This frame carries one arm of a two-armed robot. Datum: the shoulder axis, which crosses the frame square to its face.

On the outside sits a round shoulder socket with a 23.92 mm spigot, 4 mm long, and four M5 threads on a 40 mm circle at 45 degrees. A cable comes through its middle. The floor plate's top is 110 mm below the axis; screws come up through it, M4, 51 mm to either side. An 86 mm drive hub stands 1 mm out of that plate, centred right under the frame. On the inside a cross plate butts against it, with M4 threads 47 mm to either side and 19 mm below the axis. That plate is 10 mm thick, and its edge is cut back 9 mm deep over the middle 56 mm, as room for the heads of the socket's screws. The top cover rests 47 mm above the axis and is screwed down with two M4, 25 mm to either side.

A loaded arm tips the frame outward with about 45 N m and twists it about the axis with 30. The space is 118 mm deep, and socket and cross plate leave 12 mm between them. Ten a year.

Everything meets this piece either on its face or on its edges, so it is a plate that is thick enough to tap in the edge. I mill it from 12 mm 6061, 114 mm wide and 157 mm high; the edge threads are cut in a jig.

An arch 90 mm wide and 50 mm high bridges the hub and leaves two feet, each 12 x 12 mm. They are the weak section. If they took all of the 45 N m outward, without help from the cross plate, the stress would be 45,000 / (2 x 288) = 78 MPa, against a yield of about 270. The one screw in each foot would then see 45 / (2 x 0.006) = 3,750 N, so it must be high-strength. An M4 thread in each foot keeps 4 mm of metal on either side.

A 24 mm bore centres the socket and lets the cable through. The socket's and the cross plate's screws pass plain holes, since both neighbours bring their own threads.

The model, in build123d:

```python
"""Upright. y is up, and z points out to the arm. It bridges the waist drive's hub."""

import math
from typing import NamedTuple
from build123d import *

SHOULDER_H = 120
CHEST_Z = (-144, -58, 50)
COVER_T = 3
CHEST_PLATE_T = 10
CHEST_PLATE_W = 114
UPRIGHT_T = 12
UPRIGHT_FOOT_X = 51
NECK_PLATE_Z = -24
NECK_PLATE_T = 10
SOCKET_CIRCLE = 20
NECK_SCREW_X = 47
COVER_SCREW_X = 25
METRIC = {2.5: (0.45, 2.9, 4.5, 5, 2), 3: (0.5, 3.4, 5.5, 6.2, 2.5), 4: (0.7, 4.5, 7, 8, 3), 5: (0.8, 5.5, 8.5, 9.5, 4), 6: (1, 6.6, 10, 11, 5)}


class Holes(NamedTuple):
    """Like holes. Each place is a mouth, with its z pointing out of the material."""
    places: list
    d: float
    depth: float
    kind: str = "plain"  # plain, tapped or reamed
    blind: bool = False
    bore: tuple = ()  # counterbore: diameter, depth
    sink: float = 0  # diameter of a 90 degree countersink

    @property
    def drill(self):
        return round(self.d - METRIC[self.d][0], 2) if self.kind == "tapped" else round(self.d - 0.2, 1) if self.kind == "reamed" else self.d

    @property
    def drill_depth(self):
        return self.depth + (0 if not self.blind else round(3 * METRIC[self.d][0], 1) if self.kind == "tapped" else 1 if self.kind == "reamed" else 0)


def clear(places, m, depth, sunk=0):
    """Clearance holes for screws of size m, counterbored so deep."""
    return Holes(places, METRIC[m][1], depth, bore=(METRIC[m][3], sunk) if sunk else ())


def tapped(places, m, depth, blind=False):
    return Holes(places, m, depth, "tapped", blind)


def spin(angle):
    return Rot(0, 0, angle)


FLIP = Rot(180, 0, 0)


def circle_of(r, count, z=0, start=0, below=False):
    """Places on a bolt circle, looking up or down."""
    return [spin(start + 360 * k / count) * Pos(r, 0, z) * (FLIP if below else Location()) for k in range(count)]


def spots(points, z=0, below=False):
    return [Pos(x, y, z) * (FLIP if below else Location()) for x, y in points]


def chamfered(profile):
    """The points of a profile of (r, z) and (r, z, chamfer)."""
    out = []
    for before, p, after in zip([profile[-1], *profile], profile, [*profile[1:], profile[0]]):
        ways = [Vector(q[0] - p[0], q[1] - p[1]).normalized() * p[2] for q in (before, after)] if len(p) > 2 else [Vector()]
        out += [(round(p[0] + w.X, 4), round(p[1] + w.Y, 4)) for w in ways]
    return out


def half_section(profile):
    return Face(Wire.make_polygon([(r, 0, z) for r, z in chamfered(profile)]))


def drill(*patterns):
    for h in patterns:
        r, tip = h.d / 2, h.drill / 2 / math.tan(math.radians(59))
        mouth = [(h.bore[0] / 2, 0), (h.bore[0] / 2, -h.bore[1]), (r, -h.bore[1])] if h.bore else [(h.sink / 2 + 0.15, 6), (h.sink / 2 + 0.15, 0.15), (r, r - h.sink / 2)] if h.sink else [(r, 0)]
        core = [(h.drill / 2, -h.depth), (h.drill / 2, -h.drill_depth)] if h.drill_depth > h.depth else []
        tool = Solid.revolve(half_section([(0, mouth[0][1]), *mouth, (r, -h.depth), *core, (0, -h.drill_depth - tip * h.blind)]), 360, Axis.Z)
        add([place * tool for place in h.places], mode=Mode.SUBTRACT)


CHEST_PLATE_Z = (-SHOULDER_H, CHEST_PLATE_T - SHOULDER_H)
UPRIGHT_TOP, SOCKET_PILOT = CHEST_Z[2] - COVER_T, 24
SOCKET_SCREWS = circle_of(SOCKET_CIRCLE, 4, 0, 45, True)
NECK_PLATE_SCREWS = spots([(s * NECK_SCREW_X, NECK_PLATE_Z + NECK_PLATE_T / 2) for s in (1, -1)], UPRIGHT_T)
COVER_SCREWS = [Pos(s * COVER_SCREW_X, UPRIGHT_TOP, UPRIGHT_T / 2) * Rot(-90, 0, 0) for s in (1, -1)]
UPRIGHT_HOLES = [clear(SOCKET_SCREWS, 5, UPRIGHT_T), clear(NECK_PLATE_SCREWS, 4, UPRIGHT_T), tapped(COVER_SCREWS, 4, 9, True),
                 tapped([Pos(s * UPRIGHT_FOOT_X, CHEST_PLATE_Z[1], UPRIGHT_T / 2) * Rot(90, 0, 0) for s in (1, -1)], 4, 12, True)]

half, foot = CHEST_PLATE_W / 2, CHEST_PLATE_Z[1]
with BuildPart() as upright:
    with BuildSketch() as outline:
        with Locations((0, foot)):
            Rectangle(2 * half, UPRIGHT_TOP - foot, align=(Align.CENTER, Align.MIN))
        fillet(outline.vertices().group_by(Axis.Y)[-1], 14)
        with Locations((0, foot)):
            RectangleRounded(2 * (2 * UPRIGHT_FOOT_X - half), 100, 30, mode=Mode.SUBTRACT)
        Circle(SOCKET_PILOT / 2, mode=Mode.SUBTRACT)
    extrude(amount=UPRIGHT_T)
    drill(*UPRIGHT_HOLES)

result = upright.part
```
